A hinged cover of 2 mm aluminium sheet is lifted by a gas spring of 90 N at each of its two side walls, while its two hinges sit 76 mm inside those walls, and this part must keep the rear edge between them from bending. The walls' inner faces are 436 mm apart; measured forward from the hinge axis and down from it, the skin's edge is 1.5 mm forward, its underside 6 mm down, and the hinges' nuts hang 2 mm below it from 9 mm forward. Nothing limits the height below, the finished cover is painted, and 40 are built each year.

A gas spring is rated near its full length; pressed in under the shut cover, it pushes about a third harder, with some 120 N. At worst each hinge holds back all of that, which bends the rear edge with 120 N x 76 mm = 9.1 N m. A 2 mm skin is soft in that direction, so it needs height under it.

A flat bar on edge gives that for the price of a saw cut: 3 x 25 mm, 436 mm long, fitting from wall to wall. The stress is 9,120 / (3 x 25² / 6) = 29 MPa, and the ends move about 0.4 mm. That leaves a margin even where welding has softened the metal.

6063 welds well to the aluminium cover. The bar stands from 3 to 6 mm in front of the hinge axis, behind the nuts with 3 mm to spare. It is welded to the skin and both walls, then coated with them.

The model, in CadQuery:

```python
"""White rib."""

import cadquery as cq

COVER_RIB = (3, 25)
RIB_SETBACK = 3
COVER_T = 2
HINGE_LIFT = 4

WHITE_XS = (0, 440)
WHITE_HINGES = (78, 362)


def cover_rib(xs, hinges):
    """Under the skin's rear edge, from cheek to cheek, about the axis of the first hinge"""
    (left, right), x, top = xs, hinges[0], -HINGE_LIFT - COVER_T
    return (
        cq.Workplane("XY")
        .box(right - left - 2 * COVER_T, *COVER_RIB, centered=False)
        .translate((left + COVER_T - x, -RIB_SETBACK - COVER_RIB[0], top - COVER_RIB[1]))
    )


result = cover_rib(WHITE_XS, WHITE_HINGES)
```
